Two parallel rods guide the front end of a linear actuator with 250 mm of stroke. They are alike, so we need 40 a year.

Datum is the rear face of the front plate that carries them. The plate has a 16 mm seat, 4.5 mm deep, for each rod, and an M10 screw through it that stands 20.5 mm out behind the datum. At mid-stroke each rod runs through two ball bushings, from 207 to 252 mm and from 352 to 397 mm behind the datum. The bushings are made for shafts to h6 and allow 0.5° of tilt. Rod and plate travel 125 mm each way, and the rod must never leave the rear bushing.

Together the two rods hold up 110 N that acts 128 mm ahead of the datum. They run up to a million cycles between overhauls, in clean air with little grease.

Balls need a hard, true track, so the rod is cut from hardened, ground and chromed shaft, 20 mm h6 as sold, and only its ends are machined.

Diameter comes from sag at full reach. The load then acts 332 + 128 = 460 mm ahead of the front bushing. Two 20 mm rods sag about 1.5 mm there, tilt about 0.04° in the front bushing and are stressed to 32 MPa; two 16 mm rods would sag 2.4 times as much.

At full reach the rear bushing ends 522 mm behind the plate. The rod is 580 mm long, 576 mm of it behind the plate, so 54 mm still stand out at the back. A 1 mm chamfer leads that end into the balls.

The front end has a 15.97 mm spigot, 4 mm long, which centres it in the plate while the shoulder bears on the plate's face. The M10 thread is 28 mm deep, 3.5 mm more than the screw reaches.

CAD program (OpenSCAD, mm):

```openscad
// Guide rod. z runs forward from its rear end; the brief's datum, the rear face of the front plate, lies at z = 576.

$fn = 96;
eps = 0.01;

LEAD_IN = 0.5;

PLAY = 0.03;
GUIDE_D = 20;
GUIDE_L = 580;
GUIDE_SPIGOT = [16, 4];         // diameter, length
GUIDE_TAP = [10, 1.5, 28, 33];  // diameter, pitch, thread depth, drilling depth

// Revolves [diameter, z] points about the z axis.
module turn(profile) {
    rotate_extrude()
        polygon([for (p = profile) [p[0] / 2, p[1]]]);
}

// A blind tapped hole, down from the origin, with a 140 degree drill point.
module tapped(d, pitch, thread, depth) {
    core = d - pitch;
    point = core / 2 / tan(70);
    turn([
        [0, eps],
        [0, -depth - point],
        [core, -depth],
        [core, -thread],
        [d, -thread],
        [d, eps]
    ]);
}

GUIDE_PROFILE = [
    [GUIDE_D - 2, 0],
    [GUIDE_D, 1],
    [GUIDE_D, GUIDE_L - GUIDE_SPIGOT[1]],
    [GUIDE_SPIGOT[0] - PLAY, GUIDE_L - GUIDE_SPIGOT[1]],
    [GUIDE_SPIGOT[0] - PLAY, GUIDE_L - LEAD_IN],
    [GUIDE_SPIGOT[0] - 1, GUIDE_L]
];

difference() {
    // Closes the outer profile on the axis.
    turn(concat([[0, 0]], GUIDE_PROFILE, [[0, GUIDE_L]]));

    translate([0, 0, GUIDE_L])
        tapped(GUIDE_TAP[0], GUIDE_TAP[1], GUIDE_TAP[2], GUIDE_TAP[3]);
}
```
